On a helicopter's tail rotor, a slider moves along the shaft and changes the pitch of both blades through two short links. This part joins the links to the slider and turns with them. The datum is the middle of the slider's ball bearing; z points along the shaft to the blades, x along the blades.

- Slider: 10 mm diameter up to z = 12.5. Its bearing, 10 × 19 × 5, must be held against the slider's flange; the inner race is 12.9 across.
- A still ring round the bearing reaches z = 4 and has a 17 mm hole.
- Link pivots: axes along x, at y = 13.95 and z = 8.8 on one side, and opposite on the other. Each link is 5.8 thick and lies at x = 3.1 to 8.9. Its shoulder screw, M3, comes from the middle outward.
- Force along z: 275 N in all, both ways.
- 200 a year.

Two levels settle the shape. The bearing's race has to be reached through the still ring, but the arms must stay above it. So a 12.8 mm collar goes down to the race at z = 2.5, and the plate with the arms starts at z = 5, 1 mm clear of the ring.

The plate is 7.5 thick, milled from 7075. Each arm runs outward and then sideways, and ends in a 6 mm lug at x = 9 to 15. Its inner face carries the link with 0.1 of play, and an M3 thread goes right through for the pivot screw.

The bore is 9.95 mm, a press fit on the slider, so no screw is needed in this small space. Pushing toward the blades loads the collar; pulling back loads the fit with 275 N. Each lug takes half: 138 N on a lever of about 7 mm bends it at 138 × 7 / (6 × 7.5² / 6) = 17 MPa.

CAD program (CadQuery, mm):

```python
"""Pitch yoke. Pressed on the slider; x is the blades' axis."""

import math
import cadquery as cq


def sin(degrees):
    return math.sin(math.radians(degrees))


def cos(degrees):
    return math.cos(math.radians(degrees))


BEARING = {"6002": (15, 32, 9), "6802": (15, 24, 5), "6806": (30, 42, 7), "6900": (10, 22, 6), "6901": (12, 24, 6),
           "6800": (10, 19, 5), "688": (8, 16, 5), "685": (5, 11, 5)}  # bore, outside, width
SIDES = (-1, 1)  # the two arms, toward -x and +x

CRANK_PIVOT = (32, -34)
TAIL_PLANE = 70
TAIL_GRIP_ROOT = 9
TAIL_EAR, TAIL_LEVER, TAIL_SET_PITCH, TAIL_LINK = 6, 14, 5, 26
SLIDER_Z = -CRANK_PIVOT[1]  # the middle of the slider's bearing, along the shaft
YOKE_PIN = TAIL_PLANE - TAIL_LEVER * sin(TAIL_SET_PITCH) - TAIL_LINK - SLIDER_Z
YOKE_OFFSET, YOKE_FOOT, YOKE_TOP = TAIL_LEVER * cos(TAIL_SET_PITCH), BEARING["6800"][2] / 2, 12.5
YOKE_BORE = BEARING["6800"][0] - 0.05

arm = (
    cq.Workplane("XY", origin=(0, 0, YOKE_TOP))
    .polyline([(0, -3), (TAIL_GRIP_ROOT + TAIL_EAR, 4), (TAIL_GRIP_ROOT + TAIL_EAR, YOKE_OFFSET + 3.5),
               (TAIL_GRIP_ROOT, YOKE_OFFSET + 3.5), (TAIL_GRIP_ROOT, 7), (0, 3)])
    .close()
    .extrude(-7.5)
    .edges("|Z").edges(">X").edges("<Y").fillet(3)
)

yoke = (
    cq.Workplane("XY", origin=(0, 0, YOKE_TOP))
    .circle(7.5)
    .extrude(-7.5)
    .rotate((0, 0, 0), (0, 0, 1), 30)  # keeps the cylinder's seam inside an arm
    .union(arm)
    .union(arm.rotate((0, 0, 0), (0, 0, 1), 180))
)
# the inside corners, as an end mill leaves them
yoke = yoke.edges("|Z").edges(cq.selectors.BoxSelector((-10, -8, 0), (10, 8, 20))).fillet(1.5)

yoke = yoke.union(
    cq.Workplane("XY", origin=(0, 0, YOKE_FOOT)).circle(6.4).extrude(YOKE_TOP - YOKE_FOOT - 7.5)
)
yoke = yoke.cut(
    cq.Workplane("XY", origin=(0, 0, YOKE_FOOT)).circle(YOKE_BORE / 2).extrude(YOKE_TOP - YOKE_FOOT)
)
yoke = yoke.faces("<Z").edges(cq.selectors.RadiusNthSelector(0)).chamfer(0.3)

for s in SIDES:
    yoke = yoke.cut(
        cq.Workplane("YZ", origin=(s * TAIL_GRIP_ROOT, s * YOKE_OFFSET, YOKE_PIN))
        .circle(3 / 2)
        .extrude(s * TAIL_EAR)
    )

result = yoke
```
